Half the housing of a three-pole 240 V, 30 A switch. The halves meet at the rotor's axis. Origin: that axis, middle pole; y along it, depth z.

- Rotor: 18 mm journals at the housing's ends, between collars 124.2 apart. Forcing welded contacts puts 1.3 kN on one journal.
- Blades: 10 deep and 2.5 thick, at 40 pitch, reaching 48 from the axis. "On", they lie in the joint plane; "off", their +x ends dip 33° into this half.
- Jaws: M5 bolts at x -53, on copper straps, 12 mm wide and 2.5 thick, seated 20 deep that leave toward -x. Each jaw has an 8 mm wide tongue toward the axis, ending at x -27.
- Steel arc chutes: 26 long, 12 wide, 26 high, centred at x 37, base 37 deep, each held by a 3 mm rivet through the middle of its base.
- The other half's contents match these after half a turn about the rotor's axis.
- Supports for M5 screws: (±45, ±66), 40 deep.
- Room: 65 either way in x.
- Arcs at each opening; hot gas must escape.
- 4,000 halves yearly.

Both halves hold the same parts after half a turn, so one moulding serves for both and needs one mould. Each joint wall has a ridge 2 high on one side of the axis and a groove on the other. Turned over, they interlock and close the straight path between poles for 45 mm on each side of the axis. The walls' last 6.5 mm only butt, and a gap of 0.6 stays open round the rotor.

The material is BMC, a glass-filled polyester: it insulates and, as a thermoset, doesn't melt beside an arc. It is compression moulded with 1° draft.

- **Troughs, 37 deep:** the blade is 10 deep, so its lower corner dips 48 x sin 33° + 5 x cos 33° = 30, with the chute round it.
- **Jaw pads, 20 deep:** hollowed from behind to leave 3 mm, near the general wall thickness. This end is open for the straps and the gas.
- **Ribs:** 0.2 wider apart than strap, tongue and chute, to keep them in line.
- **Bearings:** the end walls are bored 18.6 and the inner walls 19.2, so only the end walls carry the rotor. Pressure is 1,300 / (18 x 3.1) = 23 MPa.

Four corner bosses take long M5 screws through both halves.

The model, in CadQuery:

```python
"""Switch shell. Half of the switch housing, under the rotor's axis (y). Each pole has a pad for a jaw and a trough for a chute."""

import cadquery as cq

PLATE = 2.5
M5_HOLE = 5.5
RIVET_HOLE = 3.1
POLES, PITCH, DRAFT, MOULD_WALL = 3, 40, 1, 3
SHELL_H = 40
SHELL_L = 128
PAD_DROP = 20
PAD_X = -24
SHELL_W = POLES * PITCH + MOULD_WALL
BOSS_D, BOSS_X, BOSS_Y = 11, 45, 66
LAP_X, LAP_L, LAP_W, LAP_H, KEY_PLAY = 35, 45, 1.5, 2, 0.2
ROTOR_D = 18
ROTOR_PLAY = 0.6
JAW_X = -41
JAW_W = 12
JAW_BOLT = -53
JAW_KEY = 8
CHUTE_X = 37
CHUTE_W = 12
STRAP_W = 12


def rounded(length, width, radius, middles):
    """Rectangles with round corners, one about each middle."""
    return cq.Sketch().push(middles).rect(length, width).reset().vertices().fillet(radius)


POLE_Y = [(i - 1) * PITCH for i in range(POLES)]

end, bay, floor = SHELL_L / 2, (PITCH - KEY_PLAY) / 2 - LAP_W, MOULD_WALL - SHELL_H
bosses = [(x, y) for x in (-BOSS_X, BOSS_X) for y in (-BOSS_Y, BOSS_Y)]


def pockets(x0, x1, z, depth):
    """A drafted pocket for each pole, from its mouth at z."""
    middles = [((x0 + x1) / 2, y) for y in POLE_Y]
    return (
        cq.Workplane("XY", origin=(0, 0, z))
        .placeSketch(rounded(x1 - x0, 2 * bay, 2.5, middles))
        .extrude(depth, taper=DRAFT)
    )


shell = (
    cq.Workplane("XY")
    .placeSketch(rounded(SHELL_L, SHELL_W, 2, [(0, 0)]))
    .extrude(-SHELL_H, taper=-DRAFT)
)
shell = shell.union(
    cq.Workplane("XY")
    .placeSketch(rounded(BOSS_D, BOSS_D, 3, bosses))
    .extrude(-SHELL_H, taper=-DRAFT)
)

shell = (
    shell.cut(pockets(PAD_X, end - MOULD_WALL, 0, floor))
    .cut(pockets(-end - 10, 0, 0, -PAD_DROP))
    .cut(pockets(MOULD_WALL - end, PAD_X - MOULD_WALL, -SHELL_H, SHELL_H - PAD_DROP - MOULD_WALL))
)

ribs = (  # they keep strap, jaw and chute in line: middle, length, what lies between them, foot, height
    (JAW_X - 4, 20, STRAP_W, -PAD_DROP, 2),
    (JAW_X + (JAW_W + JAW_KEY) / 2 + 1, JAW_KEY - 1, JAW_KEY, -PAD_DROP, PLATE + 2),
    (CHUTE_X, 20, CHUTE_W, floor, 2),
)
for x, length, width, z, height in ribs:
    offset = (width + KEY_PLAY + MOULD_WALL) / 2
    shell = shell.union(
        cq.Workplane("XY", origin=(0, 0, z))
        .pushPoints([(x, y + side * offset) for y in POLE_Y for side in (1, -1)])
        .rect(length, MOULD_WALL)
        .extrude(height, taper=DRAFT)
    )

# each wall laps the other shell's
laps = [side * (y + bay + LAP_W / 2) for y in (0, PITCH) for side in (1, -1)]
shell = shell.union(
    cq.Workplane("XY")
    .pushPoints([(LAP_X, y) for y in laps])
    .box(LAP_L, LAP_W, LAP_H, centered=(True, True, False))
)
shell = shell.cut(
    cq.Workplane("XY", origin=(0, 0, -LAP_H - KEY_PLAY))
    .pushPoints([(-LAP_X, y) for y in laps])
    .box(LAP_L + KEY_PLAY, LAP_W + KEY_PLAY, LAP_H + KEY_PLAY, centered=(True, True, False))
)

for x, diameter in ((JAW_BOLT, M5_HOLE), (CHUTE_X, RIVET_HOLE)):
    shell = shell.cut(
        cq.Workplane("XY")
        .pushPoints([(x, y) for y in POLE_Y])
        .circle(diameter / 2)
        .extrude(2 * SHELL_H, both=True)
    )
shell = shell.cut(
    cq.Workplane("XY", origin=(0, 0, -SHELL_H))
    .pushPoints(bosses)
    .circle(M5_HOLE / 2)
    .extrude(SHELL_H, taper=-DRAFT / 2)
)

shell = shell.cut(
    cq.Workplane("XZ").circle((ROTOR_D + ROTOR_PLAY) / 2).extrude((SHELL_W + 10) / 2, both=True)
)
shell = shell.cut(cq.Workplane("XZ").circle(ROTOR_D / 2 + ROTOR_PLAY).extrude(PITCH, both=True))

result = shell
```
